Design the hinge barrel at the rear end of a robot arm's jib. It is welded into the jib and turns on a fixed 30 mm pin held by the boom.

- The boom's side walls are 163.2 mm apart. Leave about 0.5 mm of play at each side.
- Two flanged bronze bushes are pressed in, one at each end: 36 mm outside, 30 mm long, with flanges 3 mm thick.
- The jib's roof plate lies 25.6 mm above the pin axis.
- The hydraulic cylinder's force enters through two plates 17 mm to each side of the middle, and leaves through the bushes with 24 kN each.
- The bushes must line up after welding, and be greased from outside through an M6 nipple.
- Slow swinging through 100°, in rain and dust.

Length follows from the boom: 163.2 mm less two flanges of 3 mm and two gaps of 0.5 mm leaves 156.2 mm.

For the diameter, the roof plate allows 51 mm. I use S355 tube of 47.6 mm, a stock size that keeps clear of it. Bored to 36 mm for the bushes, the wall is 5.8 mm. If the tube alone carried the load from the plates to the middle of the bushes, it would bend with 24 kN × 46 mm = 1.1 kNm, or 155 MPa. S355 stands that, and it welds to the jib without preheating.

The bore runs straight through at one size. It is finished after welding in a single pass, so both bush seats share one axis whatever the welds have pulled. A small chamfer at each end starts the bushes.

The nipple's hole goes through one wall, 24 mm off the middle. It opens between the bushes, where the 96 mm space holds grease for both.

The model, in FreeCAD:

```python
"""Knuckle tube, the jib's hinge barrel. The pin's axis is z, with the origin at the tube's middle; x runs forward along the jib, and y is up, toward its roof plate."""

import math
import FreeCAD as App
import Part
from FreeCAD import Vector

THIN = 3.42
BUSH_WALL = 3
BUSH_FLANGE = 3
THRUST_PLAY = 0.5
NIPPLE_Z = -24  # grease nipple, from the tube's middle
BOOM_WIDTH = 170
KNUCKLE_D = 30
KNUCKLE_TUBE = 47.625
KNUCKLE_GAP = BOOM_WIDTH - 2 * THIN
KNUCKLE_NIPPLE = 235


def polar(radius, degrees):
    return radius * math.cos(math.radians(degrees)), radius * math.sin(math.radians(degrees))


def half_section(corners):
    """Half of a turned piece, through corners (radius, z)."""
    points = [Vector(a, 0, z) for a, z in corners]
    return Part.Face(Part.makePolygon(points + points[:1]))


half = KNUCKLE_GAP / 2 - THRUST_PLAY - BUSH_FLANGE
r = KNUCKLE_TUBE / 2
seat = KNUCKLE_D / 2 + BUSH_WALL
end = [(r, half - 0.5), (r - 0.5, half), (seat + 0.7, half), (seat, half - 0.7)]
section = half_section(end + [(a, -z) for a, z in end[::-1]])
tube = section.revolve(Vector(0, 0, 0), Vector(0, 0, 1), 360)

reach = 10
nipple_hole = Part.makeCylinder(
    6 / 2,
    2 * reach,
    Vector(*polar(r - reach, KNUCKLE_NIPPLE), NIPPLE_Z),
    Vector(*polar(1, KNUCKLE_NIPPLE), 0),
)

result = tube.cut(nipple_hole)
Part.show(result)
```
